A robot's cable harness leaves its connector box through a tunnel. It must be clamped just before the tunnel's seal, yet come out of the box together with the removable rear panel. The part wanted carries the clamp from that panel.

Datum: where the harness axis meets the panel's inner face, seen from inside the box.
- Panel: 3 mm steel, with two 6.6 mm holes 35.5 mm above the axis, 24 and 58 mm to the right.
- Clamp: a bought P-clip with one M6 screw. Its flat upper face lies 17.5 mm above the axis; the screw is 28.5 mm to the right and 132 mm in from the panel.
- Free room: 0 to 78 mm to the right, up to 56 mm above the axis, and 158 mm inward.
- The harness tugs at the clamp with up to 50 N in any direction.
- Dry, closed box; 400 a year.

The clamp sits 132 mm in from the panel and its face is square to the panel, so one bend does the job. I laser-cut the blank from 3 mm DC01 sheet, bend it by 90° with a 3 mm inner radius and zinc-plate it.

The short leg lies on the panel and has two 6.6 mm holes for its screws. The long leg runs 144 mm inward, 14 mm short of the room's end, with one 6.6 mm hole for the clip's screw. The clip hangs under it, which puts the harness on its axis.

Both legs are 62 mm wide, from 10 to 72 mm beside the axis, within the free room. The width gives stiffness without a rib. A vertical tug of 50 N at 130 mm bends the short leg across its two holes, where 48.8 mm of width is left: 6,500 N mm over 73 mm³ is 89 N/mm², below the sheet's yield point.

CAD program (build123d, mm):

```python
"""Trunk bracket. The origin lies on the panel's inner face, 23.5 mm above the harness axis; x points down, y to the right and z into the box."""

from collections import namedtuple
from math import cos, radians, sin, tan
from build123d import *

J2_X, J2_Z = 300, 530  # shoulder axis, from J1 and the floor
ARM_L = 890  # J2 to J3
OFFSET = 235  # J3 to the forearm line
FORE_L = 1020  # along the forearm to the wrist centre
LEAN, RISE, BEND = 35.5, 35.5, 117  # lower arm back from upright, forearm above level, hand down from straight
SHEET = 3  # covers and brackets
GASKET_GAP = 3.5
Thread = namedtuple("Thread", "pitch drill clear head key sink")  # ISO 261, ISO 273, ISO 4762
THREADS = {4: Thread(0.7, 3.3, 4.5, 7, 3, 8), 5: Thread(0.8, 4.2, 5.5, 8.5, 4, 10), 6: Thread(1, 5, 6.6, 10, 5, 11),
           8: Thread(1.25, 6.8, 9, 13, 6, 15), 10: Thread(1.5, 8.5, 11, 16, 8, 18), 12: Thread(1.75, 10.2, 13.5, 18, 10, 20),
           16: Thread(2, 14, 17.5, 24, 14, 26), 20: Thread(2.5, 17.5, 22, 30, 17, 40)}
FOOT_T = 30
ANCHOR_A = 145
ANCHOR_B = 188
ANCHOR_Z = FOOT_T + 1
FLOOR_COVER_Z = 13
GLIDE_T = 2  # acetal on the floor cover, for the harness to slide on
BOX_REAR = -360
BOX_FRONT = -230
BOX_Y = 148
BOX_LOW = 22
BOX_TOP = 170
BOX_WALL = 16
BOX_X, BOX_Z = (BOX_REAR + BOX_FRONT) / 2, (BOX_LOW + BOX_TOP) / 2 - 4  # middle of the windows
Socket = namedtuple("Socket", "x pitch window")  # along the panel: its middle, between its screws, its cut-out
POWER_SOCKET, SIGNAL_SOCKET = Socket(-54, 130, 112), Socket(77.5, 83, 65)  # heavy-duty housings of sizes 24B and 10B, end to end
SOCKET_ACROSS = 32
SOCKET_FLANGE = 5
SOCKET_ROW, UPPER_ROW = 18, -27  # down from the panel's middle
TUNNEL_Z = 92
SEAL_DROP = 12.5
POST_X = -309
POST_Y = 98
POST = (70, 60, 110)
DOG_X = -330
PAD_FLOOR = 4
PAD_ANGLE, PAD_LEVER, PAD_SEAT = 40, 85, 50  # it stands square to the dog at this swing: along the dog from its pin, and across it to the post
BLOCK_X = 239
BLOCK_OUT = 42
POST_POCKET = 10
BLOCK_POCKET = 30
BLOCK, POST_FLOOR = (40, 50, BLOCK_OUT + BLOCK_POCKET), BOX_TOP - POST_POCKET
TABLE_LOW = 252
TABLE_TOP = 292
TABLE_PAD = (142, 192)
J1_FACE = 258  # output face of the J1 reducer
J1_MODULE, J1_TEETH = 2.5, (26, 90)  # pinion, centre gear
J1_CENTRES = J1_MODULE * sum(J1_TEETH) / 2
J1_MOTOR_Z, J1_MOTOR_ANGLE, J1_MOTOR_SPIN = 400, 135, 142
LINER_BELL = 10
J2_FACE = -80
J2_MOTOR_Y = 80
HUB_FACE = -128
ELBOW_RECESS_FLOOR = -120
ARM_PADS = ((205, -146), (598, -141))  # clamp pads: along the arm, face
J3_FACE = -84
J3_MOTOR_Y = 40
MOTOR_X, J6_MOTOR_X, MOTOR_ROW = 126, 91, 32  # wrist motor faces, and the slant of their row
WRIST_MODULE = 2
J4_TEETH = (31, 74)
WRIST_CENTRES = WRIST_MODULE * sum(J4_TEETH) / 2
SIDE_PAD_Y, EYE_X = 152, 204
FLANGE_X = 264
FLANGE_T = 14
J4_FACE = 718
NECK_FLANGE_L = 50
J5_FACE = -32
NECK_FAR = 48
CHEEK_OUT = 77
J6_FACE = 170
TRANSFER_TEETH = (30, 19, 22)  # cross shaft, idler, lay shaft
IDLER_X = WRIST_MODULE * sum(TRANSFER_TEETH[:2]) / 2
LAY_X = IDLER_X + WRIST_MODULE * sum(TRANSFER_TEETH[1:]) / 2
CARTRIDGE_SEAT = 65
Reducer = namedtuple("Reducer", "carrier length ring start end flange front back bolts ratio kg rated peak")
REDUCERS = {1: Reducer(152, 105, 167, 10, 98, 192, 26, 53, 178, 34.86, 70, 2650, 6400),
            2: Reducer(126.5, 137, 142, 12, 122, 162.5, 52, 82, 152.5, 192.75, 57, 4900, 11500),
            3: Reducer(102, 102, 119.5, 20, 90, 140, 32, 54, 130, 145, 28, 2150, 4500),
            4: Reducer(66, 72, 74, 7, 66, 90, 30, 52, 81, 41, 8.5, 720, 1800),
            5: Reducer(67, 58, 79, 5, 52, 93, 24, 40, 87, 50, 8, 720, 1800),
            6: Reducer(55, 52, 67, -9, 46, 82, 6, 26, 74.5, 81, 5.5, 360, 900)}
Motor = namedtuple("Motor", "side stator brake encoder cap socket pilot circle screw shaft reach key thread kg kw torque amps holds")
MOTORS = {"J1": Motor(180, 135, 75, 45, 90, 113, 114.3, 200, 12, 35, 79, 10, 8, 29, 4, 25.5, 14, 30),
          "J2": Motor(180, 137, 32, 44, 130, 90, 114.3, 200, 12, 35, 79, 10, 8, 31, 5.5, 35, 22, 45),
          "J3": Motor(180, 82, 30, 40, 80, 60, 114.3, 200, 12, 35, 79, 10, 8, 20, 3, 19.1, 13, 25),
          "Wrist": Motor(100, 105, 35, 32, 76, 83, 95, 115, 8, 19, 40, 6, 6, 8, 1.4, 8.9, 6, 12)}
END_GAP, LARGE_WASHER_T, SMALL_WASHER_T = 1, 8, 6  # a pinion's end washer stands clear of the shaft's end, and bridges the bore under the screw's full preload


def facing(way, x=0, y=0, z=0, spin=0):
    """A place whose own z points the named way."""
    turn = {"+X": (0, 90, 0), "-X": (0, -90, 0), "+Y": (-90, 0, 0), "-Y": (90, 0, 0), "+Z": (0, 0, 0), "-Z": (180, 0, 0)}[way]
    return Pos(x, y, z) * Rot(*turn) * Rot(0, 0, spin)


def polar(r, angle):
    return r * cos(radians(angle)), r * sin(radians(angle))


def evenly(count, start=0, spread=(0,)):
    """Angles of count even groups, each with members at the angles of spread."""
    return [start + k * 360 / count + s for k in range(count) for s in spread]


def around(frame, r, angles, z=0, way="+Z"):
    return [frame * facing(way, *polar(r, a), z) for a in angles]


def corners(frame, x, y):
    return [frame * Pos(i * x, j * y) for i in (-1, 1) for j in (-1, 1)]


FLOOR = Location()
SHOULDER = Pos(J2_X, 0, J2_Z)
ARM = SHOULDER * Rot(0, -LEAN, 0)  # z along the lower arm
ELBOW = ARM * Pos(0, 0, ARM_L) * Rot(0, LEAN - RISE, 0)  # x along the forearm
FORE = ELBOW * Pos(0, 0, OFFSET)
ROW = FORE * Rot(-MOTOR_ROW, 0, 0)  # y along the row of wrist motors
WRIST = FORE * Pos(FORE_L, 0, 0)
HAND = WRIST * Rot(0, BEND, 0)  # x toward the tool
LINE = FORE * facing("+X")  # z along the forearm line
CROSS, IDLER, LAY = (HAND * facing("+Y", x) for x in (0, IDLER_X, LAY_X))
UNIT = {1: facing("-Z", z=J1_FACE), 2: SHOULDER * facing("+Y", y=J2_FACE), 3: ELBOW * facing("+Y", y=J3_FACE),
        4: FORE * facing("-X", J4_FACE), 5: HAND * facing("-Y", y=J5_FACE), 6: HAND * facing("-X", J6_FACE)}
MOTOR = {1: facing("-Z", *polar(J1_CENTRES, J1_MOTOR_ANGLE), J1_MOTOR_Z, spin=J1_MOTOR_SPIN),
         2: SHOULDER * facing("-Y", y=J2_MOTOR_Y, spin=-90), 3: ELBOW * facing("-Y", y=J3_MOTOR_Y, spin=180),
         4: ROW * facing("+X", MOTOR_X, WRIST_CENTRES, spin=180), 5: ROW * facing("+X", MOTOR_X, -WRIST_CENTRES, spin=180),
         6: ROW * facing("+X", J6_MOTOR_X, spin=180)}
MOTOR_KIND = {1: "J1", 2: "J2", 3: "J3", 4: "Wrist", 5: "Wrist", 6: "Wrist"}
PANEL_AT = facing("-X", BOX_REAR - GASKET_GAP, 0, BOX_Z, spin=90)  # x along the robot's y, y down
SIDE_COVERS = [facing("-Y", BOX_X, -BOX_Y - GASKET_GAP, BOX_Z), facing("+Y", BOX_X, BOX_Y + GASKET_GAP, BOX_Z)]
SOCKETS = {s: PANEL_AT * Pos(s.x, SOCKET_ROW, SHEET) for s in (POWER_SOCKET, SIGNAL_SOCKET)}
BATTERY_AT = PANEL_AT * facing("-Z", 101, UPPER_ROW + 1)
EARTH_BOSS, LUG_T, TOOTHED_T = 4, 1, 0.7  # a boss in the box and a spot on the panel, both masked from the paint, each with a toothed washer under its lug
EARTHS = [facing("-X", BOX_FRONT - BOX_WALL - EARTH_BOSS, -106, BOX_Z - 28), PANEL_AT * facing("-Z", -88, UPPER_ROW)]
POSTS = [facing("-Z", POST_X, -POST_Y, POST_FLOOR + POST[2]), facing("+Z", POST_X, POST_Y, POST_FLOOR)]  # alike, the first turned over
PAD_ON_POST = Pos(DOG_X - POST_X, -POST_Y, POST[2] / 2) * Rot(0, 0, PAD_ANGLE) * facing("-Y", PAD_LEVER, PAD_SEAT)
POST_PADS = [post * PAD_ON_POST for post in POSTS]
BLOCK_AT = facing("-Z", BLOCK_X, 0, TABLE_LOW + BLOCK_POCKET)
Bolts = namedtuple("Bolts", "size length grip places finish", defaults=("blackened steel",))  # places: under the head, z toward the driver
IVORY = "#ebe8d8 paint"


def ring_bolts(n, size, length, angles, finish=IVORY):
    r = REDUCERS[n]
    return Bolts(size, length, r.back - r.front, around(UNIT[n], r.bolts, angles, r.front, "-Z"), finish)


def motor_bolts(axes, length, grip):
    m = MOTORS[MOTOR_KIND[axes[0]]]
    return Bolts(m.screw, length, grip, [p for n in axes for p in around(MOTOR[n], m.circle / 2, evenly(4, 45), -grip, "-Z")])


NECK_WASHER = (8.4, 15, 1.6)  # ISO 7092
COVER_ANGLES = [side * a for side in (-1, 1) for a in (21, 33, *(82 + 11.25 * k for k in range(8)))]
OBLONG_POINTS = [(x, side * z) for x, z in (polar(47, 155), polar(47, 100), (52, 45), (104, 38)) for side in (-1, 1)]
BOLTS = {
    # The floor screws go on into the floor plate of the cell, and are drawn down to the floor
    "Floor screw": Bolts(20, ANCHOR_Z, ANCHOR_Z, corners(Pos(0, 0, ANCHOR_Z), ANCHOR_A, ANCHOR_B) + corners(Pos(0, 0, ANCHOR_Z), ANCHOR_B, ANCHOR_A)),
    "Floor cover screw": Bolts(6, 16, SHEET + GLIDE_T, around(FLOOR, 161, evenly(6, 30), FLOOR_COVER_Z - GLIDE_T - SHEET, "-Z")),
    "Side cover screw": Bolts(6, 16, SHEET + GASKET_GAP, [p for c in SIDE_COVERS for p in corners(c * Pos(0, 0, SHEET), 29, 52)]),
    "Panel screw": Bolts(6, 16, SHEET + GASKET_GAP, [PANEL_AT * Pos(x, y, SHEET) for x in (-127, 23.5, 127) for y in (-53, 53)]),  # the middle ones lie between the sockets' levers
    "Socket screw": Bolts(4, 12, SOCKET_FLANGE + SHEET, [p for s, at in SOCKETS.items() for p in corners(at * Pos(0, 0, SOCKET_FLANGE), s.pitch / 2, SOCKET_ACROSS / 2)]),
    "Earth screw": Bolts(6, 12, LUG_T + TOOTHED_T, [at * Pos(0, 0, LUG_T + TOOTHED_T) for at in EARTHS], "zinc steel"),
    "Battery screw": Bolts(4, 8, SHEET, [BATTERY_AT * facing("-Z", x, 0, -SHEET) for x in (-15, 15)]),
    "Box screw": Bolts(6, 10, 0, [Pos(x, side * y, BOX_TOP - 1) for x, y in ((-329, 136), (-254, 101)) for side in (-1, 1)]),  # they close the threads for accessories
    "Post screw": Bolts(16, 130, POST[2], [Pos((pad * Pos(x, 0, -14.5)).position) * Pos(0, 0, POST[2] / 2) for pad in POST_PADS for x in (-15, 15)]),
    "Stop pad screw": Bolts(6, 16, PAD_FLOOR, [pad * Pos(0, 0, PAD_FLOOR) for pad in POST_PADS]),
    "Block screw": Bolts(12, 80, BLOCK[2] - 12, [BLOCK_AT * Pos(0, y, BLOCK[2] - 12) for y in (-11, 11)]),
    "Sleeve screw": Bolts(6, 16, 6, around(UNIT[1], 50, evenly(4, 45), REDUCERS[1].length + 6)),
    "Liner screw": Bolts(4, 10, LINER_BELL - 5, around(UNIT[1], 51, evenly(4), REDUCERS[1].length + 6 + LINER_BELL - 5)),
    "J1 ring screw": ring_bolts(1, 12, 50, evenly(16)),
    "J1 carrier screw": Bolts(16, 130, REDUCERS[1].length, around(UNIT[1], 136, evenly(3, 60 - J1_MOTOR_ANGLE, (-22, 0, 22)), REDUCERS[1].length)),
    "J2 ring screw": ring_bolts(2, 12, 50, evenly(24, 7.5)),
    "J2 carrier screw": Bolts(12, 70, J2_FACE - HUB_FACE, around(UNIT[2], 104, evenly(3, 0, range(-42, 43, 12)), HUB_FACE - J2_FACE, "-Z")
                              + around(UNIT[2], 84, evenly(3, 0, range(-21, 22, 14)), HUB_FACE - J2_FACE, "-Z")),
    "J3 ring screw": ring_bolts(3, 12, 40, evenly(12, 8)),
    "J3 carrier screw": Bolts(16, 60, J3_FACE - ELBOW_RECESS_FLOOR, around(UNIT[3], 78, evenly(3, 33, (-11, 11)), ELBOW_RECESS_FLOOR - J3_FACE, "-Z")),
    "J3 small carrier screw": Bolts(10, 55, J3_FACE - ELBOW_RECESS_FLOOR, around(UNIT[3], 90, evenly(3, 33, (-29, 29)), ELBOW_RECESS_FLOOR - J3_FACE, "-Z")),
    "Motor screw": motor_bolts((1, 2, 3), 35, 18),
    "Wrist motor screw": motor_bolts((4, 5, 6), 25, 11),
    "J1 pinion screw": Bolts(8, 25, END_GAP + LARGE_WASHER_T, [MOTOR[1] * Pos(0, 0, MOTORS["J1"].reach + END_GAP + LARGE_WASHER_T)]),
    "Input screw": Bolts(8, 45, 30, [MOTOR[n] * Pos(0, 0, MOTORS["J2"].reach + 30) for n in (2, 3)]),
    "Wrist pinion screw": Bolts(6, 20, END_GAP + SMALL_WASHER_T, [MOTOR[n] * Pos(0, 0, MOTORS["Wrist"].reach + END_GAP + SMALL_WASHER_T) for n in (4, 5)]),
    "Forearm screw": Bolts(12, 35, FLANGE_T, around(LINE, 111, evenly(10), FLANGE_X + FLANGE_T)),
    "J4 ring screw": ring_bolts(4, 6, 35, evenly(20)),
    "J4 carrier screw": Bolts(8, 55, NECK_FLANGE_L - 8 + NECK_WASHER[2], around(UNIT[4], 59, evenly(6, 30, (-9, 9)), 8 - NECK_FLANGE_L - NECK_WASHER[2], "-Z"), "zinc steel"),
    "J5 carrier screw": Bolts(10, 65, 47, around(WRIST * facing("-Y", y=J5_FACE), 56.5, evenly(2, 90, (-36, -12, 12, 36)), 47)),
    "Round cover screw": Bolts(5, 50, 37, around(UNIT[5], REDUCERS[5].bolts, COVER_ANGLES, REDUCERS[5].front + 37)),
    "Trunnion screw": Bolts(5, 16, 6, around(WRIST * facing("+Y"), 33, evenly(6, 30), NECK_FAR + 6)),
    "Cartridge screw": Bolts(4, 16, 6, around(LAY, 27.5, evenly(4, 45), CARTRIDGE_SEAT + 6)),
    "Oblong cover screw": Bolts(5, 25, 15, [CROSS * Pos(x, y, CHEEK_OUT + 15) for x, y in OBLONG_POINTS]),
    "J6 ring screw": ring_bolts(6, 5, 30, evenly(4, 45, (-12, -4, 4, 12))),
    "Tool flange screw": Bolts(8, 20, 8, around(UNIT[6], 22, evenly(6), -3, "-Z") + around(UNIT[6], 44, evenly(3, 60, (-12, 12)), -8, "-Z")),
}
TRUNK_D, HOSE_D, BRANCH_D, CLIP_T = 29, 44, 13, 3  # the harness below and above the swivel, and to one motor
HOSE_GUIDE_AT = Pos(0, -TABLE_PAD[1] - 6, TABLE_TOP) * Rot(0, 0, -90)
CLAMP_PLATE_AT = FORE * facing("-Y", y=-SIDE_PAD_Y)
PORT_BRACKET_AT = FORE * facing("+Y", 238, SIDE_PAD_Y)
TRUNK_CLIP_REACH, TRUNK_CLIP_SIDE = 132, TRUNK_D / 2 + 14
TRUNK_BRACKET_AT = facing("+X", BOX_REAR - GASKET_GAP, 0, TUNNEL_Z - SEAL_DROP + TRUNK_D / 2 + CLIP_T + 2 * SHEET)
CLIPS = {"base": (TRUNK_BRACKET_AT * facing("+X", 2 * SHEET, TRUNK_CLIP_SIDE, TRUNK_CLIP_REACH, 90), TRUNK_D),
         "swivel": (Pos(-70, -61, 330) * Rot(0, 0, 138) * facing("+X"), HOSE_D),
         "table": (facing("+Z", -14, -140, 316, 62), HOSE_D),
         "arm low": (ARM * facing("-Y", 38, ARM_PADS[0][1], ARM_PADS[0][0] - 14), HOSE_D),
         "arm high": (ARM * facing("-Y", 34, ARM_PADS[1][1], ARM_PADS[1][0] + 15), HOSE_D),
         "elbow": (CLAMP_PLATE_AT * facing("+Z", 120, -13, SHEET, -32), HOSE_D),
         "eye": (FORE * facing("-X", EYE_X, -60, 122, 180), HOSE_D),
         "shoulder": (facing("+Z", 52, 102, 362), BRANCH_D),
         "ports": (PORT_BRACKET_AT * Pos(-52, 52, SHEET), BRANCH_D),
         "pedestal": (facing("+Z", -232, 72, 350, -J1_MOTOR_SPIN), BRANCH_D)}  # beside the J1 motor
BOLTS |= {
    "Clip screw": Bolts(6, 12, CLIP_T, [at * Pos(0, 0, CLIP_T) for at, _ in CLIPS.values()], "zinc steel"),
    "Pad screw": Bolts(6, 10, 0, [ARM * facing("-Y", 41, face, along + step) for (along, face), step in zip(ARM_PADS, (14, -15))]),
    "Trunk bracket screw": Bolts(6, 12, 2 * SHEET, [TRUNK_BRACKET_AT * facing("-Z", -12, y, -SHEET) for y in (24, 58)]),
    "Hose guide screw": Bolts(6, 12, SHEET, [HOSE_GUIDE_AT * Pos(-19, y, SHEET) for y in (-38, 38)]),
    "Bracket screw": Bolts(8, 16, SHEET, [FORE * facing(way, 212, side * (SIDE_PAD_Y + SHEET), z) for way, side in (("-Y", -1), ("+Y", 1)) for z in (-21, 21)]),
}


def shape(points, plane=Plane.XY):
    """A sketch through corners (x, y); a third number rounds that corner."""
    bends = []
    for k, (x, y, *radius) in enumerate(points):
        corner = Vector(x, y)
        back, on = ((Vector(*points[i % len(points)][:2]) - corner).normalized() for i in (k - 1, k + 1))
        half = radians(back.get_angle(on)) / 2
        bends.append([corner + v * radius[0] for v in (back / tan(half), (back + on).normalized() * (1 / sin(half) - 1), on / tan(half))] if radius else [corner])
    edges = []
    for last, bend in zip(bends[-1:] + bends, bends):
        edges += [Edge.make_line(last[-1], bend[0])] + ([Edge.make_three_point_arc(*bend)] if len(bend) > 1 else [])
    with BuildSketch(plane) as sketch:
        add(Face(Wire(edges)))
    return sketch.sketch


def bolt_holes(name, frame, which=slice(None)):
    b = BOLTS[name]
    return [(*tuple((frame.inverse() * p).position)[:2], THREADS[b.size].clear) for p in b.places[which]]


def plate(sketch, holes, thickness=SHEET):
    with BuildPart() as sheet:
        extrude(sketch, thickness, dir=(0, 0, 1))
        for x, y, d in holes:
            with Locations((x, y, thickness)):
                Hole(d / 2)
    return sheet.part


Bracket = namedtuple("Bracket", "foot leg angle span foot_holes leg_holes")  # the foot lies at x < 0, the bend starts at x = 0
BEND_R = 3
TRUNK_BRACKET = Bracket(22, TRUNK_CLIP_REACH + 6, 90, (10, 72), bolt_holes("Trunk bracket screw", TRUNK_BRACKET_AT), [(TRUNK_CLIP_REACH - BEND_R - SHEET, TRUNK_CLIP_SIDE, THREADS[6].clear)])
b = TRUNK_BRACKET

centre = Pos(0, 0, BEND_R + SHEET)
with BuildPart() as sheet:
    add(plate(shape([(-b.foot, b.span[0], 5), (0, b.span[0]), (0, b.span[1]), (-b.foot, b.span[1], 5)]), b.foot_holes))
    revolve(sheet.faces().sort_by(Axis.X)[-1], Axis(centre.position, (0, -1, 0)), b.angle)
    add(centre * Rot(0, -b.angle, 0) * centre.inverse() * plate(shape([(0, b.span[0]), (b.leg, b.span[0], 3), (b.leg, b.span[1], 3), (0, b.span[1])]), b.leg_holes))

result = sheet.part
```
